Test-boat ballast has to be moved along each hull in small, repeatable steps. Two parallel supports per hull carry it, 84 mm apart; with two hulls and two boats, eight a year.

- Room lengthwise: 904 to 1,620 mm aft of the stem, between bulkheads.
- Three wooden frames, 4 mm thick, hold the supports. Their fore faces are at 1,080, 1,260 and 1,440 mm, with notches 16.2 mm wide and 5 mm deep, open at the top. The supports are bonded into them with epoxy.
- Ballast: steel blocks 40 mm long fore and aft, 15 mm thick, 0.46 kg each, up to three high. M6 screws pass through them into both supports and reach 10 mm below the lowest block.
- A battery tray uses the same fixings, 90 mm apart.
- Nothing may shift in a crash-stop or when the boat is craned.
- Some bilge water.

The screws set the section. They reach 10 mm below the blocks, so a 10 mm deep aluminium bar gives M6 its full length of thread, 1.7 diameters, with no loose nuts in the bilge. At 16 mm wide it fits the notches and leaves 5 mm each side of the thread.

Bar stock sawn to 706 mm drops in between the bulkheads with a few millimetres to spare. Only the epoxy in its three notches then keeps it from sliding or lifting out, so the metal is abraded and degreased there first. A block screwed across each pair of bars keeps their holes in line while it sets, with the foremost hole 135 mm ahead of the first frame. Tapped holes lie every 45 mm, so two of them match the tray's 90 mm. Those that would fall on a frame are left out, which leaves twelve.

Both ends overhang the outer frames by about 170 mm. Take three blocks at the foremost hole, 135 mm out: 6.8 N on each bar gives 920 N mm. Across a hole the section modulus is 167 mm³, so that is under 6 MPa, and the bar's end dips less than 0.2 mm. Even a hard jolt leaves plenty in hand.

CAD program (CadQuery, mm):

```python
"""Ballast rail. x runs aft from the middle of its length, which lies 1,263 mm aft of the stem; z runs up from its underside."""

import cadquery as cq

JOINT_X = 900  # fore face of the fore bulkhead, aft of the stem; the holes are spaced from it
FRAME_PITCH = 180
RAIL_W = 16
RAIL_H = 10
RAIL_X = (910, 1616)
RAIL_PITCH = FRAME_PITCH / 4
RAIL_HOLES = [JOINT_X + k * RAIL_PITCH for k in range(1, 16) if k % 4]
size = (RAIL_X[1] - RAIL_X[0], RAIL_W, RAIL_H)
holes = [(x - sum(RAIL_X) / 2, 0) for x in RAIL_HOLES]
d = 6

result = (
    cq.Workplane("XY")
    .box(*size, centered=(True, True, False))
    .faces(">Z")
    .workplane(origin=(0, 0, RAIL_H))
    .pushPoints(holes)
    .hole(d)
)
```
